A hand-held-size control box sits loose on a stone table while the operator pushes its joystick. This piece is the box's bottom. Datum: the box's centre, x across, y away from the operator.

- The case is open below, 144 x 184 mm inside with 37 mm corner radii.
- Four M3 pillars hang from the case at x ±52, y ±72, ending 13 mm above the table.
- Four rubber feet, 12 mm wide and 5 mm high, are stuck on at x ±61, y ±65.
- A circuit board stands on four M3 pillars in a 62 x 54 mm rectangle centred at x -18, y 18.
- The box must neither slide nor tip when the stick is pushed sideways with 5 N, 110 mm above the table.
- No screw may touch the table.
- 200 a year.

The box needs weight, and the floor is the lowest place to put it. Between feet and pillars there are 8 mm of height, so I fill them with solid S235. At 143 x 183 mm with round corners the plate weighs 1.57 kg.

That alone resists tipping up to 15.4 N x 61/110 = 8.5 N at the stick, against the 5 N asked. With rubber feet at a friction of 0.7 it holds about 11 N before sliding. An aluminium plate of the same size would weigh 0.54 kg and by itself resist only 3 N.

The plate is laser-cut with up to 0.5 mm of play all round in the case's rim, and zinc plated. Four 3.4 mm holes take the case screws from below; their 3 mm heads stay 2 mm clear of the table, thanks to the feet. The board's pillars screw into M3 threads tapped straight through, since 8 mm of steel needs no inserts.

CAD program (build123d, mm):

```python
"""Joystick floor. A thick steel plate, so that the box neither slides nor tips when the stick is pushed.

x and y run from the box's centre; z = 0 is the case's lower edge, 2 mm above the table.
"""

import math
from typing import NamedTuple
from build123d import *

X, Y, Z = Vector(1, 0, 0), Vector(0, 1, 0), Vector(0, 0, 1)
SEAM = 0.5
MOULD_WALL = 3
JOYBOX_W = 150
JOYBOX_L = 190
JOYBOX_R = 40
JOYBOX_SCREWS = (52, 72)
PITCH = {2: 0.4, 3: 0.5, 4: 0.7, 5: 0.8, 6: 1, 8: 1.25, 10: 1.5, 16: 2}
CLEARANCE = {3: 3.4, 4: 4.5, 5: 5.5, 6: 6.6, 8: 9}


def frame(at, z=Z, x=None):
    """A place with its own z, and x, along the given ways."""
    return Location(Plane(origin=at, z_dir=z, x_dir=x if x is not None else (X if abs(z.X) < 0.9 else Y)))


def corners(x, y):
    return [(i * x, j * y) for i in (-1, 1) for j in (-1, 1)]


def rect(x0, x1, y0, y1, r=0):
    return [(x0, y0, r), (x1, y0, r), (x1, y1, r), (x0, y1, r)]


def outline(points):
    """A sketch through (u, v) or (u, v, corner radius)."""
    with BuildSketch() as sketch:
        with BuildLine():
            Polyline(*[p[:2] for p in points], close=True)
        make_face()
        for u, v, *radius in points:
            if any(radius):
                fillet(sketch.vertices().sort_by_distance((u, v, 0))[0], radius[0])
    face = sketch.sketch.face()
    return face if face.normal_at().Z > 0 else -face


def prism(plane, points, length, taper=0, mode=Mode.ADD):
    face = plane * outline(points)
    extrude(face if length > 0 else -face, abs(length), taper=taper, mode=mode)


def block(x0, x1, y0, y1, z0, z1, r=0, mode=Mode.ADD):
    prism(Plane.XY.offset(z0), rect(x0, x1, y0, y1, r), z1 - z0, mode=mode)


class Holes(NamedTuple):
    """A pattern of like holes, each entered at its point."""
    d: float
    depth: float
    into: Vector
    points: list
    blind: bool = False
    pitch: float = 0        # tapped
    reamed: bool = False
    seat: tuple = ()        # counterbore or spot face: diameter, depth
    sink: float = 0         # countersink's diameter

    @property
    def drill(self):
        return round(self.d - self.pitch, 2) if self.pitch else round(self.d - 0.2, 1) if self.reamed else self.d

    @property
    def drill_depth(self):
        return self.depth + (3 * self.pitch + self.reamed) * self.blind


def tapped(size, depth, into, points, blind=True, pitch=None, **more):
    return Holes(size, depth, into, points, blind, pitch or PITCH[size], **more)


def clear(size, depth, into, points, **more):
    return Holes(CLEARANCE[size], depth, into, points, **more)


def bore(table):
    """Cuts all hole patterns of a piece."""
    for h in table.values():
        r, core = h.d / 2, h.drill / 2
        if h.seat:
            profile = [(0, -7), (h.seat[0] / 2, -7), (h.seat[0] / 2, h.seat[1]), (r, h.seat[1])]
        else:
            profile = [(0, 0), (h.sink / 2, 0), (r, h.sink / 2 - r)] if h.sink else [(0, 0), (r, 0)]
        profile.append((r, h.depth))
        if h.drill_depth > h.depth:
            profile += [(core, h.depth), (core, h.drill_depth)]
        profile.append((0, h.drill_depth + h.blind * core * math.tan(math.radians(20))))
        cutter = Solid.revolve(Plane.XZ * outline(profile), 360, Axis.Z)
        with Locations(*[frame(p, h.into) for p in h.points]):
            add(cutter, mode=Mode.SUBTRACT)


JOYBOX_FLOOR_Z = 3
JOYBOX_FLOOR_T = 8
JOYBOX_BOARD = Pos(-18, 18, JOYBOX_FLOOR_Z + JOYBOX_FLOOR_T)
JOYBOX_FLOOR_SCREWS = clear(3, JOYBOX_FLOOR_T, Z, [(x, y, JOYBOX_FLOOR_Z) for x, y in corners(*JOYBOX_SCREWS)])
CONTROLLER_SIZE = (200, 150)
JOYSTICK_SIZE = (72, 64)
CONTROLLER_POSTS = [(-48, -12), (48, 20), (8, -68)]


def board_screws(size):
    return corners(size[0] / 2 - 5, size[1] / 2 - 5) + (CONTROLLER_POSTS if size == CONTROLLER_SIZE else [])


def board_taps(size, place, depth):
    return tapped(3, depth, -place.z_axis.direction, [tuple((place * Pos(x, y)).position) for x, y in board_screws(size)], blind=False)


inset = MOULD_WALL + SEAM
w, l = JOYBOX_W / 2 - inset, JOYBOX_L / 2 - inset
with BuildPart() as piece:
    block(-w, w, -l, l, JOYBOX_FLOOR_Z, JOYBOX_FLOOR_Z + JOYBOX_FLOOR_T, JOYBOX_R - inset)
    bore(dict(screws=JOYBOX_FLOOR_SCREWS, board=board_taps(JOYSTICK_SIZE, JOYBOX_BOARD, JOYBOX_FLOOR_T)))

result = piece.part
```
